This piece is the column of a floor stand that holds a quadcopter on a force meter. Origin: centre of the column on the floor, z up.

- At z = 390 it carries a 72 x 104 mm block. Four 5 mm screws at (±28.5, ±43) reach 40 mm below the block.
- Two feet bear on its sides at x = ±50. Two M8 bolts pass through both at y = ±50, z = 56. The feet must be able to settle on the floor before tightening.
- The feet reach 125 mm from the centre. Two propellers pull up 15 N together, 159 mm from the centre on the other side. The factor against tipping must be 2.
- Everything else on the stand weighs 3.1 kg; the total may be 10 kg.
- Four 254 mm propellers turn above, centred at (±159, ±159). Their wash should pass freely.
- Dry rooms, low cost, 500 a year.

The column has to be ballast as well as support. Tipping takes 15 x (0.159 + 0.125) = 4.3 N m. A factor of 2 on a 125 mm base needs about 7 kg in all, so about 3.9 kg here.

Beech gives that from a plain sawn block: 100 x 190 x 390 mm is 7.4 dm³, or 5.3 kg at 0.72 kg/dm³. The factor becomes 2.4. Spruce of this size, about 3.3 kg, would fall short, and a steel column would need end plates.

The 100 mm width is set by the feet. At 190 mm length, the rounded corners lie just outside the propeller discs.

Four 3.5 mm pilot holes, 40 mm deep, guide the block's screws. The cross holes are 10 mm for M8 bolts, which leaves play for setting the feet flat on the floor.

The part in CadQuery (millimetres):

```python
"""Post."""

import cadquery as cq

POST_W, POST_L, POST_EDGE = 100, 190, 2
POST_H = 390
POST_BOLT_Y = (-50, 50)
POST_BOLT_Z = 56
POST_HOLE_D = 10
WOOD_SCREWS = [(x, y) for x in (-28.5, 28.5) for y in (-43, 43)]
PILOT_D = 3.5
PILOT_DEPTH = 40

post = (
    cq.Workplane("XY")
    .box(POST_W, POST_L, POST_H, centered=(True, True, False))
    .edges("|Z")
    .fillet(POST_EDGE)
)

pilot = (
    cq.Workplane("XZ")
    .polyline(
        [
            (0, 0),
            (PILOT_D / 2, 0),
            (PILOT_D / 2, -PILOT_DEPTH),
            (0, -PILOT_DEPTH - 0.3 * PILOT_D),
        ]
    )
    .close()
    .revolve(360, (0, 0, 0), (0, 1, 0))
)
for x, y in WOOD_SCREWS:
    post = post.cut(pilot.translate((x, y, POST_H)))

bolt_holes = (
    cq.Workplane("YZ")
    .pushPoints([(y, POST_BOLT_Z) for y in POST_BOLT_Y])
    .circle(POST_HOLE_D / 2)
    .extrude(POST_W, both=True)
)

result = post.cut(bolt_holes)
```
